A small glass sample cell needs a cover against dust and evaporation; it need not seal. Take the centre of the mouth, at rim level, as datum.

The mouth is 9.5 ±0.1 mm by 10 mm with square corners and a 0.2 mm bevel round its inner edge. The rim around it is 12.5 mm square outside. Liquid stands 6.6 mm below the rim and must stay 3 mm clear of the cover. The instrument closes 10 mm above the rim.

Gloved users put the cover down up to 1.5 mm off centre, either way round, and it should find its place. A sideways nudge must not push it off. Lifting it must not raise the empty cell, which weighs 6.4 g. Vapour and splashes of toluene, acetone and dilute acid reach it at 5 to 80 °C. We make 20,000 a year.

Toluene, acetone and warm acid lead to PTFE. It does not flow in an injection mould, so the lid is milled from sintered bar, with outside corners only in plan.

A 12.5 mm square plate, 3 mm thick, rests on the rim and gives gloved fingers an edge. Its weight alone holds it: 0.58 cm³ x 2.2 g/cm³ = 1.3 g, far below the cell's 6.4 g.

The plug must never grip. At 9.2 mm square it has 0.3 mm of play across the narrow side. A mouth 0.1 mm small, a plug 0.05 mm large and 0.1 mm of growth in heat still leave 0.05 mm. Being square, it fits any way round.

The plug is 1.8 mm deep. Its upper 0.8 mm is upright and stops sideways sliding. Below that it slopes at 30° from the level, as a 120° cutter leaves it, to a 5.7 mm tip that enters up to 1.9 mm off centre. The R3 corners are larger than the slope's 1.7 mm inset, so the tip stays rounded.

The part in FreeCAD (millimetres):

```python
"""Lid. A plate that seats on z = 0, with the plug below it."""

from math import radians, sqrt, tan

import FreeCAD as App
import Part
from FreeCAD import Vector

SIDE = 12.5  # standard cuvette: goes into a cuvette holder of 12.65 to 13
WALL = 1.5  # sides and floor
INSIDE_W = SIDE - 2 * WALL  # sized by the mandrel to +-0.1
PLATE_T = 3
PLATE_R = 0.6
PLATE_BREAK = 0.2
PLUG_PLAY = 0.3  # across the walls, and 0.8 along the beam: the square plug goes in any way round and stays loose when hot
PLUG_W = INSIDE_W - PLUG_PLAY
PLUG_H = 1.8
PLUG_R = 3
PLUG_BAND = 0.8  # upright, at the plug's root: it keeps the lid from sliding off
PLUG_SLOPE = 30  # of the lead-in below the band, from the level
PLUG_LEAD = PLUG_H - PLUG_BAND
PLUG_INSET = PLUG_LEAD / tan(radians(PLUG_SLOPE))


def rounded_square(width, radius, z):
    """Wire of a square with rounded corners, centred on the z axis."""
    h = width / 2
    c = h - radius
    m = c + radius * sqrt(0.5)  # middle of the corner arc

    def line(x1, y1, x2, y2):
        return Part.LineSegment(Vector(x1, y1, z), Vector(x2, y2, z)).toShape()

    def arc(x1, y1, x2, y2, x3, y3):
        return Part.Arc(Vector(x1, y1, z), Vector(x2, y2, z), Vector(x3, y3, z)).toShape()

    return Part.Wire([
        line(h, -c, h, c),
        arc(h, c, m, m, c, h),
        line(c, h, -c, h),
        arc(-c, h, -m, m, -h, c),
        line(-h, c, -h, -c),
        arc(-h, -c, -m, -m, -c, -h),
        line(-c, -h, c, -h),
        arc(c, -h, m, -m, h, -c),
    ])


plate = Part.Face(rounded_square(SIDE, PLATE_R, 0)).extrude(Vector(0, 0, PLATE_T))
level_edges = [e for e in plate.Edges if e.BoundBox.ZLength < 0.1]
plate = plate.makeChamfer(PLATE_BREAK, level_edges)

root = rounded_square(PLUG_W, PLUG_R, 0)
band = Part.Face(root).extrude(Vector(0, 0, -PLUG_BAND))
lead = Part.makeLoft([
    rounded_square(PLUG_W, PLUG_R, -PLUG_BAND),
    rounded_square(PLUG_W - 2 * PLUG_INSET, PLUG_R - PLUG_INSET, -PLUG_H),
], True, True)

result = plate.fuse(band.fuse(lead)).removeSplitter()
Part.show(result)
```
